- Staff work a robot's isolator, main fuse, charge socket, brake key and power button here, through a pocket in its rear door.
- Datum: the rear faces of two 40 mm pillars, 200 mm between centres, and a 5 mm pin in the middle of each face, 4.3 mm proud. Slots up the faces take M6 nuts.
- Pocket: 128 x 80 mm inside, centred between the pins; its mouth ends 110.5 mm behind the pillars.
- Units: standard 22 mm panel type, 30 mm flanges, nuts 27 mm across flats, up to 44 mm deep, with leads behind.
- The round rear skin has a 186 mm inner radius about an axis 50 mm ahead of the pillars' rear faces.
- Hand force: taken as 50 N.
- 60 robots a year, one each.

The units must stand 110 mm behind the pillars with room for leads, which calls for a hat: two feet, two legs and a face. I bend it from one strip of 3.04 mm aluminium, 100 mm wide, with four bends, the feet first.

The legs stand 150 mm apart inside. The face covers the pocket's mouth from 0.5 mm away, and its rounded corners clear the round skin by about 10 mm. Behind a 44 mm unit some 66 mm stays free for leads.

Five 22.3 mm holes stand in rows of three and two, about 42 mm apart, so the nuts keep 10 mm between their corners. A 50 N push gives at most 50 x 153/4 = 1.9 N m, or 16 MPa beside a hole.

Slots of 8 x 5.2 mm drop over the pins: they set the height and forgive the pillars' spacing. Four M6 screws hold the feet.

The part in OpenSCAD (millimetres):

```openscad
// Service panel, drawn lying on its feet: z = 0 is the pillars' rear faces, z points to the robot's rear and y up.

$fn = 96;

SHEET = 3.04;
BEND_R = 3.2;
CLEAR_M6 = 6.6;
PANEL_HOLE = 22.3;  // IEC 60947-5-1 D22
PILLAR = 40;
PILLAR_Y = 100;
DATUM_SLOT = [8, 5.2];
SERVICE = [150, 100];
SERVICE_DEPTH = 110;
SERVICE_SLOT = 32;
SERVICE_PITCH = 42;
SERVICE_ROW = 18;
eps = 0.01;

SERVICE_SCREWS = [for (x = [-1, 1], y = [-1, 1]) [x * PILLAR_Y, y * SERVICE_SLOT, SHEET]];
SERVICE_SEATS = [
    for (p = [[-0.5, -1], [0, 1], [0.5, -1], [-1, 1], [1, 1]])
        [p[0] * SERVICE_PITCH, p[1] * SERVICE_ROW, SERVICE_DEPTH]
];

function direction(a, b) = (b - a) / norm(b - a);
function left(u) = [-u[1], u[0]];

// Points of a right-angle bend at b, offset to the left of the middle line.
function bend(a, b, c, r, offs) =
    let (
        u = direction(a, b),
        v = direction(b, c),
        centre = b + r * (v - u),
        rad = r - sign(cross(u, v)) * offs,
        steps = $fn / 4
    )
    [for (i = [0:steps]) centre + rad * (sin(90 * i / steps) * u - cos(90 * i / steps) * v)];

// One face of the strip, offset to the left of the middle line.
function skin(points, r, offs) =
    let (n = len(points))
    concat(
        [points[0] + offs * left(direction(points[0], points[1]))],
        [for (i = [1:n - 2]) each bend(points[i - 1], points[i], points[i + 1], r, offs)],
        [points[n - 1] + offs * left(direction(points[n - 2], points[n - 1]))]
    );

// Holes through the sheet, down from each place.
module holes(places, d) {
    for (p = places)
        translate(p - [0, 0, SHEET + eps])
            cylinder(d = d, h = SHEET + 2 * eps);
}

// A strip of sheet, bent along the middle line through points, and width wide about the XZ plane.
module bent(points, t, width) {
    r = BEND_R + t / 2;
    upper = skin(points, r, t / 2);
    lower = skin(points, r, -t / 2);
    rotate([90, 0, 0])
        linear_extrude(height = width, center = true)
            polygon(concat(lower, [for (i = [len(upper) - 1:-1:0]) upper[i]]));
}

module slot(size, h) {
    linear_extrude(height = h)
        hull()
            for (s = [-1, 1])
                translate([s * (size[0] - size[1]) / 2, 0])
                    circle(d = size[1]);
}

leg = SERVICE[0] / 2 + SHEET / 2;
top = SERVICE_DEPTH - SHEET / 2;
end = PILLAR_Y + PILLAR / 2 - 4;

difference() {
    bent([
        [-end, SHEET / 2], [-leg, SHEET / 2], [-leg, top],
        [leg, top], [leg, SHEET / 2], [end, SHEET / 2]
    ], SHEET, SERVICE[1]);
    holes(SERVICE_SCREWS, CLEAR_M6);
    holes(SERVICE_SEATS, PANEL_HOLE);
    for (s = [-1, 1])
        translate([s * PILLAR_Y, 0, -eps])
            slot(DATUM_SLOT, SHEET + 2 * eps);
}
```
